- A walking robot's battery hangs upright between its hips; this piece carries it from the beam above.
- Datum: hip axis at the robot's middle, x across, y to the rear, z up.
- Battery: 18 mm in x, 34 in y, 66 in z, 88 g. Its front face is at y = 3 and its bottom at z = -27, with 1 mm of foam on both faces. It goes in from the rear and must come out for replacement.
- Beam: underside at z = 42, with 3.4 mm holes at x = ±6, y = -9. Screws come from above.
- A guard behind the battery leaves a slot 25 mm wide, ending at y = 37.5, for whatever lies under the battery.
- Two 10 mm wide straps are available to hold the pack.
- Indoor use with frequent falls; 200 a year.

The battery needs a back, a floor and a way to hang, so a 24 mm wide strip of 2 mm aluminium is bent into a Z. The upper flange runs forward under the beam, the wall stands at y = 0 to 2, and the shelf runs back to y = 37 with its top at z = -28. The rear stays open for the pack.

Two clinch-nut seats in the flange take the beam screws, which can only be turned from above.

At z = -8 and z = 20 the wall is notched 3 mm deep on each side and 11 mm high. The 10 mm straps sit in these notches and can't slide. The wall is 18 mm wide there, the same as the battery, so the straps run straight back.

The pack's weight acts 19 mm behind the wall: 0.86 x 19 = 16 N mm on 12 mm³, or 1.4 MPa. Standing, that is next to nothing.

A fall on the face is worse. The pack then pushes the wall forward 35 mm below the flange, and the flange bends at its two nut seats, where the 15.6 mm left of its width give 10.4 mm³. Each g of the jolt puts 0.86 x 35 = 30 N mm on them, or 2.9 MPa, so 5052-H32 sheet, which yields at about 160 MPa, takes some 55 g. A hard floor can give more. Before a batch is cut, a robot with its pack must be tipped onto its face on such a floor; if the holder stays bent, it needs thicker sheet.

CAD program (build123d, mm):

```python
"""Battery holder. Hangs under the beam between the hips; the origin is on the hip axis at the robot's middle, y to the rear, z up."""

from build123d import *

T = 2  # aluminium sheet
BEND_R = 2  # inside
CORNER_R = 1.5
CLINCH_HOLE = 4.2  # seat of an M3 self-clinching nut
SIDES = (-1, 1)
ARM_W = 38
LEG_REACH = 42
WEB_PITCH = (32, 18)  # hole pitches in x and y at each hip; here only the second counts: half of it sets the y of the beam screws
BATTERY_T = 18
BATTERY_W = 34
HOLDER_W, HOLDER_Y, HOLDER_Z = 24, 2, -28  # width, the wall and the shelf that the battery lies against
FOAM_T = 1
BATTERY_Y = HOLDER_Y + FOAM_T + BATTERY_W / 2
HOLDER_SCREWS = [(i * 6, -WEB_PITCH[1] / 2) for i in SIDES]
STRAP_W = 10
STRAP_Z = (-8, 20)


def bent(*corners):
    """The section of a bent strip, from the corners of its middle line."""
    with BuildSketch() as section:
        for side in (Side.LEFT, Side.RIGHT):
            with BuildLine():
                FilletPolyline(*corners, radius=BEND_R + T / 2)
                offset(amount=T / 2, side=side)
            make_face()
    return section.sketch


top, wall, shelf = LEG_REACH - T / 2, HOLDER_Y - T / 2, HOLDER_Z - T / 2
with BuildPart() as holder:
    extrude(Plane.YZ * bent((-ARM_W / 2 + T, top), (wall, top), (wall, shelf), (BATTERY_Y + BATTERY_W / 2, shelf)), amount=HOLDER_W / 2, both=True)
    ends = holder.edges().filter_by(Axis.Z).group_by(Axis.Y)
    fillet(ends[0] + ends[-1], CORNER_R)
    with BuildSketch(Plane.XZ.offset(-wall)):
        with Locations(*[(k * HOLDER_W / 2, z) for k in SIDES for z in STRAP_Z]):
            Rectangle(HOLDER_W - BATTERY_T, STRAP_W + 1)  # keeps a strap in place
    extrude(amount=T, both=True, mode=Mode.SUBTRACT)
    with Locations(*[(x, y, LEG_REACH) for x, y in HOLDER_SCREWS]):
        Hole(CLINCH_HOLE / 2, T)

result = holder.part
```
